The electronics of a radio-controlled field machine stand on a shelf behind the engine. Design the walls of their housing. A floor plate and a lid frame will be welded to them.

Datum: the shelf's top, below the circuit board's centre.
- The floor's upper face is at 2 mm and the lid frame's underside at 86 mm.
- The board is 170 mm across the machine and 100 mm deep, with its top at 12 mm. Switches hang from the lid down to 47 mm.
- Six cable sockets face rearward at 28 mm pitch, and one faces left, 25 mm behind centre. All sit 48 mm up. Each has a 16 mm thread, 10 mm long, for a 1.2 mm seal, the wall and a 5 mm hexagon nut, 22 mm across flats.
- Other parts stand 64 mm ahead of centre and 118 mm to the left.
- Rain, washing and vibration.
- 200 a year.

Water gets in at seams, so I start from a shape whose only seam the mill has already welded shut: a length of S235 box tube, 200 × 120 mm, sawn to 84 mm. Only the floor and the lid frame then need welding, each in one run round the tube. A folded box would add corner seams.

The inside is 194 × 114 mm, which leaves 12 mm beside the board and 7 mm in front and behind. Outside, the front wall lies 60 mm ahead of centre, 4 mm clear of its neighbour.

The wall is 3 mm. The sockets allow no more than 10 − 1.2 − 5 = 3.8 mm, and 3 mm is stout enough to weld without burning through.

Seven 16.5 mm holes are drilled, six in the rear wall and one in the left. At 28 mm pitch the nuts keep at least 2.6 mm between them, corner to corner. The outer corners have a 6 mm radius.

CAD program (CadQuery, mm):

```python
"""Control box. A length of tube; floor and rim are welded on all round."""

import cadquery as cq

BOX = (200, 120, 90)
BOX_WALL = 3
BOX_FLOOR = 2
RIM_T = 4
SOCKET_XS = (-70, -42, -14, 14, 42, 70)
SOCKET_Z = 48
SOCKET_D = 16
BRAKE_SOCKET_Y = 25


def box_tube(width, height, wall, length):
    outer = cq.Workplane("XY").rect(width, height).extrude(length).edges("|Z").fillet(2 * wall)
    inner = (
        cq.Workplane("XY")
        .rect(width - 2 * wall, height - 2 * wall)
        .extrude(length)
        .edges("|Z")
        .fillet(wall)
    )
    return outer.cut(inner)


box = box_tube(*BOX[:2], BOX_WALL, BOX[2] - BOX_FLOOR - RIM_T).translate((0, 0, BOX_FLOOR))

sockets = (
    cq.Workplane("XZ")
    .pushPoints([(x, SOCKET_Z) for x in SOCKET_XS])
    .circle((SOCKET_D + 0.5) / 2)
    .extrude(-BOX[1])
)
brake_socket = (
    cq.Workplane("YZ")
    .center(BRAKE_SOCKET_Y, SOCKET_Z)
    .circle((SOCKET_D + 0.5) / 2)
    .extrude(BOX[0])
)

result = box.cut(sockets).cut(brake_socket)
```
